We need a water distributor for the washing head, to wet the glass evenly in front of a roller brush whose bristles are 886 long.

Datum: the head's middle for x, the brush axis for y, the glass for z. The head's frame is a channel of 2 mm aluminium sheet, powder coated after assembly. Its inner side face is at y = 55 and its ceiling at z = 68.5. End plates stand at x = ±460. The brush has a radius of 30 about z = 30.

Water comes through a push-in elbow with an M8 × 1 thread, straight down at x = −390, y = 47.5. The mist nozzles have M5 threads and are 8 long below their seat. Supply is 0.4 l/min at up to 4 bar. The head is wet all day and gets knocked. Make 400 a year.

The bar must be a pressure vessel, a nozzle carrier and a part of the frame at once. A box tube of 6063-T6, 15 × 20 with 2.5 walls, does all three. It is sawn to 900, drilled and tapped, then welded to the channel's side and coated with it.

At 4 bar the 15 mm inner span of its side wall sees 0.4 × 15² / 12 × 6 / 2.5² = 7 MPa, so pressure doesn't set the wall. The threads do: 2.5 gives three turns of M5 and two and a half of M8 × 1, with sealant.

Eight nozzles stand 120 apart, from x = −420 to 420, so the bristles reach only 23 past the last ones. The tube lies from y = 40 to 55 and z = 46 to 66. That leaves 13 to the brush and puts the nozzle tips 38 above the glass. The ends stay open for welded caps, with 10 to each end plate.

The model, in build123d:

```python
"""Spray bar. Its origin is the tube's middle, which lies at x = 0, y = 47.5, z = 56 from the brief's datum."""

import math
from build123d import *

BAR_W = 15
BAR_H = 20
BAR_WALL = 2.5
SPRAY_BAR = (450, 47.5, 56, -390)
NOZZLES = range(-420, 421, 120)


def rounded(corners, grow=0.0, shifts=None):
    """Face of a counter-clockwise polygon of (x, y, corner radius), grown outward; shifts moves each side by its own amount."""
    count, arcs = len(corners), []
    shifts = shifts or [grow] * count
    for i, (x, y, *radius) in enumerate(corners):
        p = Vector(x, y)
        a, b = (p - Vector(*corners[i - 1][:2])).normalized(), (Vector(*corners[(i + 1) % count][:2]) - p).normalized()
        turn = math.atan2(a.cross(b).Z, a.dot(b))
        p += (a * shifts[i] - b * shifts[i - 1]) / math.sin(turn)
        r = max(radius[0] + math.copysign(1, turn) * grow, 0) if radius and radius[0] else 0
        leg = r * math.tan(abs(turn) / 2)
        arcs.append((p - a * leg, p + (b - a).normalized() * r * (1 / math.cos(turn / 2) - 1), p + b * leg))
    edges = []
    for (start, middle, end), (onward, _, _) in zip(arcs, arcs[1:] + arcs[:1]):
        if (end - start).length > 1e-6:
            edges.append(Edge.make_three_point_arc(start, middle, end))
        if (onward - end).length > 1e-6:
            edges.append(Edge.make_line(end, onward))
    return Face(Wire(edges))


def oblong(x0, x1, y0, y1, r=0):
    return [(x0, y0, r), (x1, y0, r), (x1, y1, r), (x0, y1, r)]


def pad(corners, z0, z1, plane=Plane.XY, mode=Mode.ADD):
    """Feature: the outline extruded from z0 to z1."""
    extrude(plane.offset(z0) * rounded(corners), z1 - z0, plane.z_dir, mode=mode)


def cut(corners, z0, z1, plane=Plane.XY):
    pad(corners, z0, z1, plane, Mode.SUBTRACT)


def boss(d, z0, z1, points=((0, 0),), plane=Plane.XY, mode=Mode.ADD):
    """Feature: round bosses from z0 to z1."""
    with Locations([plane * Pos(x, y, (z0 + z1) / 2) for x, y in points]):
        Cylinder(d / 2, z1 - z0, mode=mode)


def holes(d, z0, z1, points=((0, 0),), plane=Plane.XY):
    boss(d, z0, z1, points, plane, Mode.SUBTRACT)


def centred(width, length, r=0, x=0, y=0):
    return oblong(x - width / 2, x + width / 2, y - length / 2, y + length / 2, r)


SIDE = Plane.YZ  # sketches in y, z; heights along x


def bar(half, port):
    pad(centred(BAR_W, BAR_H), -half, half, SIDE)
    cut(centred(BAR_W - 2 * BAR_WALL, BAR_H - 2 * BAR_WALL), -half, half, SIDE)
    holes(8, 0, BAR_H, [(port, 0)])  # M8 x 1


with BuildPart() as part:
    bar(SPRAY_BAR[0], SPRAY_BAR[3])
    holes(5, -BAR_H, 0, [(x, 0) for x in NOZZLES])

result = part.part
```
